A small camera hangs between two upright plates that stand slightly too far apart for it. A bush on each side must close the gap.

- Datum: the plate's inner face.
- Camera: 19 mm wide, centred between plates whose inner faces are 22 mm apart.
- Plate: 2 mm thick, with a 4 mm hole on the camera's pivot.
- One M2 screw with a washer comes from outside and goes into the camera's side. Tightening it must clamp the plate, and friction must then hold the camera's tilt.
- The bush must stay in the plate while the camera is being fitted.
- It should calm vibration.
- 100,000 a year.

The gap on each side is (22 − 19) / 2 = 1.5 mm, which fixes the flange's thickness. TPU gives grip for the tilt setting and some damping. A piece this small and numerous is injection moulded.

The flange is 6 mm across and bears on the plate around its 4 mm hole. Behind it a 4.3 mm spigot presses into the hole with 0.3 mm of interference, enough to hold by itself. A 0.3 mm chamfer starts it.

The spigot is 1.8 mm long and stops 0.2 mm short of the plate's outer face. The washer therefore bears on the plate and squeezes plate and flange together, not just the soft spigot. The bore is moulded at 2.2 mm, but it isn't clear of the M2 screw once the bush is in the plate. The squeeze on the spigot closes it there by about 0.34 mm, to just under 1.9 mm, so the screw rubs and must be turned through, not pushed. The TPU is soft enough to give way, and the washer still clamps the plate.

CAD program (CadQuery, mm):

```python
"""Camera spacer."""

import cadquery as cq

M2_CLEAR = 2.2
LEAD_IN = 0.3
RING_GRIP = 0.3
CAGE_X = 11
CAMERA_W = 19
SPACER_D, SPACER_SEAT, SPIGOT_L = 6, 4, 1.8
SPACER_L = CAGE_X - CAMERA_W / 2

spacer = (
    cq.Workplane("XY")
    .circle(SPACER_D / 2)
    .extrude(SPACER_L)
    .faces("<Z")
    .workplane()
    .circle((SPACER_SEAT + RING_GRIP) / 2)
    .extrude(SPIGOT_L)
    .faces("<Z")
    .edges()
    .chamfer(LEAD_IN)
    .faces("<Z")
    .workplane()
    .hole(M2_CLEAR)
)

result = spacer
```
